The tower of an inspection robot has four upright posts, 30 mm square, and this plate joins their heads. Measured from the centre line and from the front face of a 208 mm wide column behind, the posts' axes lie 112 mm to either side and 151 mm ahead, and 135 mm to either side and 14 mm behind. The posts have M8 threads. An angle on the column is fastened down with two M6 screws, 25 mm ahead, at 12 mm to the right and 44 mm to the left. Leads with plugs rise through an area 150 mm wide and 70 mm deep, centred 101 mm ahead. A lean on the robot's screen arrives at the angle as 100 N toward the column. 150 a year, indoors.

The load lies almost in the plate's own plane, so flat sheet is enough: 4.76 mm aluminium, laser-cut and drilled, with no bends. It measures 300 x 195 mm, which just covers the four post heads.

A 212 mm wide notch lets the column through, with 2 mm free on each side and 5 mm in front. A window of 170 x 90 mm passes the leads.

Between notch and window a bridge 51 mm wide remains, and the angle sits on it. Taken as a beam over the 270 mm between the rear posts, it sees 6.8 N m, or about 3 MPa.

The post holes are 9 mm. For the M6 screws, holes of 8.7 mm take pressed-in steel nuts, because a thread in 4.76 mm of aluminium would have fewer than five turns.

CAD program (build123d, mm):

```python
"""Top plate, its underside at z = 0. Ahead is -y, the robot's own left is +x, and the column's front face lies at y = 21.1."""

from build123d import *

SIDES = (1, -1)
UNDER = (Align.CENTER, Align.CENTER, Align.MAX)
T19 = 1.9
T34 = 3.42
T48 = 4.76
CLEAR = {3: 3.4, 4: 4.5, 5: 5.5, 6: 6.6, 8: 9}
CLINCH = {3: (4.2, 6.3, 1.5), 4: (5.4, 7.9, 2), 6: (8.7, 11, 4)}  # shank, body, height
LOWER_Z = 118
LOWER_TOP = LOWER_Z + T48
PROFILE = 30
BASE_POST_L = 70
UPPER_Z = LOWER_TOP + BASE_POST_L
FLOOR_Z = 257
FLOOR_TOP, TOWER_POST_L = FLOOR_Z + T48, 696
FRONT_POST, REAR_POST = (112, -130), (135, 35)
TOWER_POSTS = [(s * x, y) for s in SIDES for x, y in (FRONT_POST, REAR_POST)]
ROOF_Z = FLOOR_TOP + TOWER_POST_L
TIE_T = T34
TIE_HOLE_AT = 25
TIE_WASHER_T = 3
COLUMN_W = 208
BEAM_D = 40
BEAM_X = 16
BEAM_Y = 43
BEAM_FRONT = BEAM_Y - BEAM_D / 2
COLUMN_FRONT = BEAM_FRONT - T19


def grid(middle, pitch):
    """The corners of a rectangle; two points if one pitch is 0."""
    return sorted({(middle[0] + i * pitch[0] / 2, middle[1] + j * pitch[1] / 2) for i in SIDES for j in SIDES})


def on(frame, spots, z=0, over=False):
    return [frame * Pos(x, y, z) * Rot(180 * over, 0, 0) for x, y in spots]


def sunk(places, depth, over=False):
    return [p * Pos(0, 0, -depth) * Rot(180 * over, 0, 0) for p in places]


LOWER_AT, UPPER_AT, FLOOR_AT, ROOF_AT = (Pos(0, 0, z) for z in (LOWER_Z, UPPER_Z, FLOOR_Z, ROOF_Z))
TIE_AT = Pos(BEAM_X, COLUMN_FRONT, ROOF_Z + T48) * Rot(0, 0, 180)
TOWER_HEAD_SCREWS = on(ROOF_AT, TOWER_POSTS, T48)
TIE_FOOT_SCREWS = on(TIE_AT, grid((0, TIE_HOLE_AT), (56, 0)), TIE_T + TIE_WASHER_T)
TIE_NUTS = sunk(TIE_FOOT_SCREWS, TIE_WASHER_T + TIE_T + T48, True)


def pad(size, r, z0, z1, spots=((0, 0),), mode=Mode.ADD, plane=Plane.XY):
    with BuildSketch() as outline:
        with Locations(*spots):
            RectangleRounded(*size, r)
    extrude(plane.offset(z0) * outline.sketch, amount=z1 - z0, mode=mode)


def drill(places, d, depth, frame=Pos(), sink=0):
    """Holes under these places, in a piece that stands at frame; sink is the diameter of a 90 degree countersink."""
    places = [frame.inverse() * p for p in places]
    with Locations(*sunk(places, -0.5)):
        Cylinder(d / 2, depth + 0.5, align=UNDER, mode=Mode.SUBTRACT)
    if sink:
        with Locations(*places):
            Cone(0, sink / 2, sink / 2, align=UNDER, mode=Mode.SUBTRACT)


front, rear = FRONT_POST[1] - PROFILE / 2, REAR_POST[1] + PROFILE / 2
with BuildPart() as plate:
    pad((2 * REAR_POST[0] + PROFILE, rear - front), 6, 0, T48, [(0, (front + rear) / 2)])
    pad((COLUMN_W + 4, 100), 4, 0, T48, [(0, COLUMN_FRONT + 45)], Mode.SUBTRACT)
    pad((170, 90), 12, 0, T48, [(0, -80)], Mode.SUBTRACT)
    drill(TOWER_HEAD_SCREWS, CLEAR[8], T48, ROOF_AT)
    drill(TIE_NUTS, CLINCH[6][0], T48, ROOF_AT)

result = plate.part
```
